- Sits behind the rotor core of a servo motor and holds epoxy putty for the rear balancing plane.
- Datum: shaft axis and the core's rear face, z rearward, mm.
- Shaft: 36.04 over a straight knurl from z = 0 to 7, ending in a 1 mm chamfer. The ring must stay put without a key.
- Core: magnets out to radius 35.5 end 0.25 ahead of z = 0, and their flux must not be shunted.
- Stator: 74 bore; a fixed wall stands at z = 18.
- Putty is laid by hand in patches about 5 wide and must not fly off at 3,000 rpm.
- The rotor benefits from added inertia.
- 20,000 pieces a year.

Putty on a flat face relies on its bond alone. Here the rear face is dished 1.5 deep and 62 across, so a rim 3 wide stands outside the putty and backs it up as the rotor spins.

That dish would mean a turning cut on every piece. Pressed from powder and sintered, it comes from the punch's face. The powder is austenitic stainless, 304L or 316L, which is all but non-magnetic and keeps the magnets' flux from leaking across their ends; a ferritic grade such as 430L would shunt it.

The ring is 68 across, 3 mm clear of the stator bore all round, and its mass at that radius adds inertia. It is 7 long, as long as the shaft's seat. The 36.00 bore is a 0.04 press fit over the knurl and ends at the dish's floor, at 5.5, ahead of the shaft's chamfer, so the chamfer costs it no grip. A small bevel at the front leads it on. As sintered, such a bore varies by about 0.06, too much for this fit, so it is sized in a die afterwards, to within 0.025.

CAD program (CadQuery, mm):

```python
"""Balance ring. The rim of its dish holds the putty."""

import cadquery as cq

CORE_BORE = 36
BALANCE_D = 68
RING_L = 7
DISH_D = 62
DISH_DEPTH = 1.5

bore, rim, floor = CORE_BORE / 2, BALANCE_D / 2, RING_L - DISH_DEPTH

# A half section (radius, z), revolved about Z.
result = (
    cq.Workplane("XZ")
    .polyline([
        (bore, 0.4),
        (bore + 0.2, 0.4),
        (bore + 0.8, 0),
        (rim, 0),
        (rim, RING_L),
        (DISH_D / 2, RING_L),
        (DISH_D / 2 - 0.3, floor),
        (bore, floor),
    ])
    .close()
    .revolve(360, (0, 0, 0), (0, 1, 0))
)
```
